An absolute encoder in a robot joint reads a ring clamped on a turning tube; the reader chip sits on a fixed circuit board that the tube passes through. The ring must stay within 0.04 mm of the board's centre. Please design the bearing between tube and board.

z = 0 is the board's face on the ring's side.
- Tube: ground to 15.92 mm, turns at up to 112 degrees a second, never a full day's running.
- Board: 1.6 mm thick, with a 22 mm hole.
- Ring: its face belongs at z = 2, and the fitter needs a way to set that with a 0.1 mm feeler.
- Reader chip: its near edge is 12.5 mm from the axis.
- On the other side, a ring on the motor's rotor spins at z = −3.6.

No lubricant, as the board is open. 60 a year.

Slow turning, light load and no grease point to a plain plastic bush, turned from PET rod. Nylon won't do: from dry to room air, PA6 grows by about 0.6%, which is 0.1 mm on this bore and more than its whole play. PET takes up very little water.

The bore is 15.96 ± 0.01 mm, which lets the tube move 0.025 off centre at most. A plain 16.00 bore would let it move 0.04, which alone takes up the limit. The outside is 21.88 mm, with 0.12 in the board's hole for adhesive, in which a bush bonded by eye could set another 0.06 off centre. With both, the ring could sit 0.10 off, which is 0.06 too far. So the bush is bonded on a jig that holds it within 0.01 of the board's centre. That makes 0.035 in all. The last 0.005 is left for the ring's seat on the tube: the ring's designer is asked for a bore no more than 0.01 over the tube, as a 16.00 bore could sit 0.04 off. The bush then centres the board on the tube before the board is screwed down.

A flange 24 mm across rests on the board, 0.5 mm short of the reader chip. It is 1.9 mm high, so a 0.1 mm feeler laid on it puts the ring at 2.0. The flange thus serves as the fitter's gauge.

The bush is 4.5 mm long in all. It passes through the board and stands 1 mm out below, which leaves 1 mm to the spinning ring. Its lower edges are chamfered by 0.3 mm, inside and out, to start it over the tube and into the hole.

The part in CadQuery (millimetres):

```python
"""Tube bush 16."""

import cadquery as cq

BOND = 0.06
BOARD_HOLE = 22
OUTPUT_RING_GAP = 2
TUBE_BREAK = 0.3
TUBE_PLAY, BUSH_PLAY = 0.08, 0.04  # the tube is ground this far under its nominal size, and has this play in the bush, give or take 0.01
TUBE_BUSH, FEELER = (24, 4.5), 0.1  # flange and length; bonded in the board on a jig, it centres the output ring on its reader, and a feeler on the flange sets the gap


def outline(outer, inner):
    """The half section of a round piece; outer and inner are (diameter, z), both from the back to the front."""
    return cq.Workplane("XZ").polyline([(d / 2, z) for d, z in [*outer, *reversed(inner)]]).close()


def tube_bush_lines(tube):
    """z = 0 on the board."""
    (flange, length), top, d, bore = TUBE_BUSH, OUTPUT_RING_GAP - FEELER, BOARD_HOLE - 2 * BOND, tube - TUBE_PLAY + BUSH_PLAY
    return ([(d - 2 * TUBE_BREAK, top - length), (d, top - length + TUBE_BREAK), (d, 0), (flange, 0), (flange, top)],
            [(bore + 2 * TUBE_BREAK, top - length), (bore, top - length + TUBE_BREAK), (bore, top)])


tube = 16

bush = outline(*tube_bush_lines(tube)).revolve(360, (0, 0, 0), (0, 1, 0))

result = bush
```
